- Closes one end of a shaft rest's welded body and ties its two cheeks together.
- Datum: top of the rest's base plate, and the rest's middle.
- The cheeks are 20 mm thick and 244 mm apart. Their end edges lean outward, from 405 mm off the middle at the base to 510 mm at a height of 265.
- A top plate is screwed on at that height after welding, and must lie on the cheeks alone.
- Inside, a screw's axis runs level, 215 mm up. Its 22 mm square ends 477 mm from the middle and is turned from outside with a socket key of up to 50 mm across.
- The cheeks carry up to 29.4 kN; this part only keeps them upright.
- Metal powder.
- Needed: 60 a year.

The cheeks lean outward at 21.6°, so the end is a flat plate laid along their edges: 244 mm wide, 276 mm long, 12 mm thick, laser-cut from S235.

It stands 5 mm inside the cheeks' edges, which leaves a corner on the outside for a fillet weld. Its top stops 4 mm under the top plate, so that plate rests on the cheeks and not on this one.

The hole for the key is 80 mm across, much wider than the key. The plate leans while the key comes in level, and the plate's thickness takes some of the opening. At the screw's axis, 30 mm stays free above and 39 mm below, so a 50 mm socket passes.

The part in build123d (millimetres):

```python
"""Rest end, drawn upright: x runs from cheek to cheek, and +y is its outer side.

In the rest its lower outer edge, here at y = -8 and z = 6, stands on the base plate, 400 mm off the rest's middle, and the plate leans outward from there by 21.6 degrees.
"""

import math
from build123d import *

REST_HALF_LENGTH = 142
REST_PLATE = 20
X = Vector(1, 0, 0)
Y = Vector(0, 1, 0)
Z = Vector(0, 0, 1)
CUT = Mode.SUBTRACT
HERE = Location()


def about(half, middle=0):
    return (middle - half, middle + half)


def outline(points):
    """A face through (u, v) or (u, v, corner radius)."""
    corners = [Vector(p[0], p[1]) for p in points]
    arcs = []
    for k, point in enumerate(points):
        here, radius = corners[k], point[2] if len(point) > 2 else 0
        back, on = (corners[k - 1] - here).normalized(), (corners[(k + 1) % len(points)] - here).normalized()
        half = math.radians(back.get_angle(on)) / 2
        reach = radius / math.tan(half)
        crown = here + (back + on).normalized() * (radius / math.sin(half) - radius) if radius else None
        arcs.append((here + back * reach, crown, here + on * reach))
    edges = []
    for (start, crown, end), following in zip(arcs, arcs[1:] + arcs[:1]):
        if crown is not None:
            edges.append(Edge.make_three_point_arc(start, crown, end))
        if (following[0] - end).length > 1e-6:
            edges.append(Edge.make_line(end, following[0]))
    return Face(Wire(edges))


def rectangle(u, v, r=0):
    return [(u[0], v[0], r), (u[1], v[0], r), (u[1], v[1], r), (u[0], v[1], r)]


def across(axis, at):
    """The sketch plane across an axis: (y, z) across x, (x, z) across y, (x, y) across z."""
    return Plane.YZ.offset(at) if axis == X else Plane.XZ.offset(-at) if axis == Y else Plane.XY.offset(at)


def slab(axis, span, points, mode=Mode.ADD, at=HERE):
    """Extrudes an outline along an axis."""
    extrude(at * (across(axis, span[0]) * outline(points)), span[1] - span[0], dir=Plane(at).from_local_coords(axis) - at.position, mode=mode)


def block(x, y, z, mode=Mode.ADD, r=0):
    slab(Z, z, rectangle(x, y, r), mode)


def rods(axis, span, d, centres=((0, 0),), mode=Mode.ADD):
    """Extrudes circles along an axis."""
    extrude([across(axis, span[0]) * Pos(*centre) * Face(Wire.make_circle(d / 2)) for centre in centres], span[1] - span[0], dir=axis, mode=mode)


REST_INNER = REST_HALF_LENGTH - REST_PLATE

with BuildPart() as end:
    block(about(REST_INNER), (-20, -8), (6, 282))
    rods(Y, (-20, -8), 80, [(0, 230)], CUT)  # for the screw's key

result = end.part
```
